The tiller of our hospital tug tilts forward from its rear setting by 0, 17.5 or 35°. This cross axle joins its two tubes to the steering column.

Datum: the column's centre on the tilt axis, y left. The column's saddle and cap have a 25.4 bore and are 52 long, centred. The tubes are 25.4 in diameter, at y ±55, and lean back 27° at the rear setting.

An M8 lock screw comes straight down through the cap at y 0, 10 or 20, one place per setting; its tip stops 6 above the axis. At y −13 the cap has a 12 wide slot for a hardened 10 mm stop pin, which must stand 21 from the axis along the tubes' direction.

A 5 mm cable comes down the left tube and must leave downward into the column at every setting. The rider's pull makes 193 N m; the cap's grip takes at least 70 of that.

A tilting joint that also carries a cable and three locked positions is best made as one turned bar. S355 takes the lock screw's pressure and welds to the tubes. The cross holes are milled and drilled, and it is painted with the tiller, its journal and the holes in it masked.

The journal is 25.4 mm. Outside the saddle the bar grows to 31 mm, which gives shoulders for side location and metal for the tube sockets. These are 25.6 mm wide and begin 8 mm from the axis.

Three 8.1 mm holes at y 0, 10 and 20 point at different angles, so only the one for the chosen setting lies under its thread. The screw holds 123 N m. It presses on the hole's flank from 6 to 12.7 mm off the axis, so at a mean radius of 9.35 mm, with 13.2 kN. Over 8 × 6.7 mm that is about 245 MPa of bearing pressure, below the 345 MPa at which S355 bar of this size yields.

The cable enters under the left tube, runs through a 12 mm bore and leaves by a 16 mm port, wide enough for the whole tilt. The stop pin is pressed into a 9.97 mm hole. The journal between port and lock holes is the weakest place and must be tested.

The part in build123d (millimetres):

```python
"""Tilt axle. Its z runs to the rider's left; tubes and stop pin stand along +x."""

import math
from build123d import *

TILT = 35  # the tiller is set forward to suit the rider, locked at none, half or all of this, and clamped
AXLE_D = 25.4
AXLE_BOSS = 31
AXLE_END = 74
AXLE_BORE = 12
AXLE_SEAT = 8
TILLER_D = 25.4
TILLER_Y = 55
TILLER_LOW = 27
YOKE_Y = 26
CAP_TOP = 22
TILT_PIN_Y = -13
TILT_PIN_HOLE = 9.97  # reamed; the pin is pressed in
TILT_LOCK = (8, 16)
TILT_LOCK_HOLE = 8.1
TILT_LANES = {0: 0, 10: TILT / 2, 20: TILT}  # y of a thread in the cap: the tilt at which the axle's hole lies under it
AXLE_PORT, AXLE_PORT_Y, AXLE_BORE_DEPTH, AXLE_SOCKET = 16, 4, 75, TILLER_D + 0.2
UP = (Align.CENTER, Align.CENTER, Align.MIN)
SIDE = Plane.XZ  # u = x, v = z; it looks along -y
CUT = Mode.SUBTRACT
SIDES = (1, -1)  # left, right


def sin(a):
    return math.sin(math.radians(a))


def cos(a):
    return math.cos(math.radians(a))


def tan(a):
    return math.tan(math.radians(a))


def around(corners):
    """Each corner with its radius and the unit vectors toward the one before and the one after."""
    spots = [Vector(c[0], c[1]) for c in corners]
    return [(p, c[2] if len(c) > 2 else 0, (spots[k - 1] - p).normalized(), (spots[(k + 1) % len(spots)] - p).normalized()) for k, (p, c) in enumerate(zip(spots, corners))]


def outline(corners, plane=Plane.XY):
    """A sketch of straights and tangent arcs."""
    turns = []
    for p, r, a, b in around(corners):
        half = a.get_angle(b) / 2
        turns.append((p + a * (r / tan(half)), p + (a + b).normalized() * (r / sin(half) - r), p + b * (r / tan(half)), r))
    with BuildSketch(plane) as sketch:
        with BuildLine():
            for (start, middle, end, r), following in zip(turns, turns[1:] + turns[:1]):
                if r:
                    ThreePointArc(start, middle, end)
                Line(end, following[0])
        make_face()
    return sketch.sketch


def rod(d, start, way, length, mode=Mode.ADD):
    """Adds a round boss from start along way."""
    with Locations(Plane(origin=start, z_dir=way).location):
        Cylinder(d / 2, length, align=UP, mode=mode)


def bore(d, start, way, length, point=False):
    """Cuts a hole from start along way; point: it ends in a drill's cone."""
    rod(d, start, way, length, CUT)
    if point:
        with Locations(Plane(origin=Vector(start) + Vector(way).normalized() * length, z_dir=way).location):
            Cone(d / 2, 0, d / 2 / tan(59), align=UP, mode=CUT)


def turned(profile, mode=Mode.ADD):
    """Adds a (radius, z) outline revolved about z."""
    revolve(outline(profile, SIDE), axis=Axis.Z, mode=mode)


def axle_outside():
    """Radius and place along the tilt axle."""
    half = [(AXLE_D / 2, YOKE_Y + 0.3), (AXLE_BOSS / 2, YOKE_Y + 0.3), (AXLE_BOSS / 2, AXLE_END - 1.5), (AXLE_BOSS / 2 - 1.5, AXLE_END)]
    return [(r, -z) for r, z in half[::-1]] + half


def tilt_lock_holes():
    """Mouth, direction and depth of the axle's holes for the lock screw."""
    outward = {y: Vector(cos(TILLER_LOW - tilt), sin(TILLER_LOW - tilt)) for y, tilt in TILT_LANES.items()}
    return [(out * (AXLE_D / 2) + Vector(0, 0, y), -out, AXLE_D / 2 - CAP_TOP + TILT_LOCK[1] + 2) for y, out in outward.items()]


with BuildPart() as axle:
    turned([(0, -AXLE_END), *axle_outside(), (0, AXLE_END)])
    bore(AXLE_BORE, (0, 0, AXLE_END), (0, 0, -1), AXLE_BORE_DEPTH, point=True)
    for s in SIDES:
        bore(AXLE_SOCKET, (AXLE_SEAT, 0, s * TILLER_Y), (1, 0, 0), AXLE_BOSS)
    bore(AXLE_PORT, (0, 0, TILLER_Y), (1, 0, 0), AXLE_BOSS)
    bore(AXLE_PORT, (0, 0, AXLE_PORT_Y), (-1, 0, 0), AXLE_BOSS)
    bore(TILT_PIN_HOLE, (-AXLE_BOSS, 0, TILT_PIN_Y), (1, 0, 0), 2 * AXLE_BOSS)
    for mouth, inward, depth in tilt_lock_holes():
        bore(TILT_LOCK_HOLE, mouth - inward, inward, depth + 1, point=True)

result = axle.part
```
